Job: carry a crawler on the inside of its rubber track. Widths count from the roller's middle.

- The track has two rows of guide horns, 22 mm high, which together fill the space from 14 to 30 mm on either side. Sprocket holes, 22 mm wide, lie in the middle. Only the rubber beyond the horns is unbroken.
- Frame plates stand 48 mm out on each side.
- The fixed axle lies 55 mm from the track's inner face.
- On the axle sit two 6204 bearings (20 × 47 × 14 mm), from 15 to 29 mm out on each side. A collar between them locates the inner rings.
- Outside each bearing come a DIN 472 circlip for 47 mm (groove 49.5 mm, ring 1.75 mm) and a shaft seal 47 mm across and 7 mm wide.
- Worst load: one roller takes half the loaded machine, 2.55 kN, at about 75 rpm.
- Water and sharp grit all the time.
- Fifty a year.

The track gives the roller its spool shape. Two treads of 110 mm diameter run from 31 to 45 mm out, on whole rubber. The waist between them is 62 mm wide, 1 mm clear of the horns on each side, and 58 mm in diameter, which leaves 4 mm over their tips. Across the treads it is 90 mm wide, 3 mm short of each frame plate.

One straight bore takes bearings and seals, so it can be ground right through in one setting and both bearings line up. Circlip grooves hold the bearings from outside, and the axle's collar does it from inside. The bore is 46.98 mm: the shell turns under the load, so the outer rings must be tight or they would creep.

C45 is turned from bar, and the treads are induction hardened against grit while the hub stays tough. At the waist 5.5 mm of wall remains round the bearings, and 3 mm fillets ease the step to the treads.

The part in CadQuery (millimetres):

```python
"""Roller."""

import math
import cadquery as cq

LEAD_IN = 1
HORN_SPAN = 60
BORE_TIGHT = 0.02
CLIP_IN = 16
CLIP_PLAY = 0.15
HUB_GAP = 3
ROLLER_D, ROLLER_WAIST, ROLLER_HUB_D, ROLLER_EDGE, ROLLER_FILLET = 110, HORN_SPAN + 2, 58, 1, 3  # two treads on the unbroken rubber beside the horns
FRAME_GAP = 96
ROLLER = dict(bearing=(20, 47, 14), clip=(49.5, 1.75), span=FRAME_GAP)  # 6204


def disc(d, z0, z1):
    return cq.Workplane("XY", origin=(0, 0, min(z0, z1))).circle(d / 2).extrude(abs(z1 - z0))


def half_section(outside, bore):
    """Section of a turned piece, from its outside and its bore, each as (diameter, z) with z rising."""
    return cq.Workplane("XZ").polyline([(d / 2, z) for d, z in [*outside, *bore[::-1]]]).close()


def broken(d, z0, z1, edge=LEAD_IN):
    """A diameter with both ends chamfered: an outside, or with a negative edge a bore."""
    return [(d - 2 * edge, z0), (d, z0 + abs(edge)), (d, z1 - abs(edge)), (d - 2 * edge, z1)]


def hub_half(wheel):
    return wheel["span"] / 2 - HUB_GAP


def clip_z(wheel):
    return hub_half(wheel) - CLIP_IN


ROLLER_HALF = hub_half(ROLLER)
ROLLER_OUTSIDE = [*broken(ROLLER_D, -ROLLER_HALF, -ROLLER_WAIST / 2, ROLLER_EDGE), (ROLLER_HUB_D, -ROLLER_WAIST / 2),
                  (ROLLER_HUB_D, ROLLER_WAIST / 2), *broken(ROLLER_D, ROLLER_WAIST / 2, ROLLER_HALF, ROLLER_EDGE)]


def wheel_bore(wheel):
    return broken(wheel["bearing"][1] - BORE_TIGHT, -hub_half(wheel), hub_half(wheel), -LEAD_IN)


def clip_grooves(wheel):
    (groove, thickness), z = wheel["clip"], clip_z(wheel)
    upper, lower = (disc(groove, way * z, way * (z + thickness + CLIP_PLAY)) for way in (1, -1))
    return upper.union(lower)


def circles(part, d):
    """Its round edges of this diameter."""
    return part.edges("%CIRCLE").filter(lambda edge: math.isclose(edge.radius(), d / 2))


roller = half_section(ROLLER_OUTSIDE, wheel_bore(ROLLER)).revolve(360, (0, 0, 0), (0, 1, 0))
roller = circles(roller, ROLLER_HUB_D).fillet(ROLLER_FILLET)
roller = roller.cut(clip_grooves(ROLLER))

result = roller
```
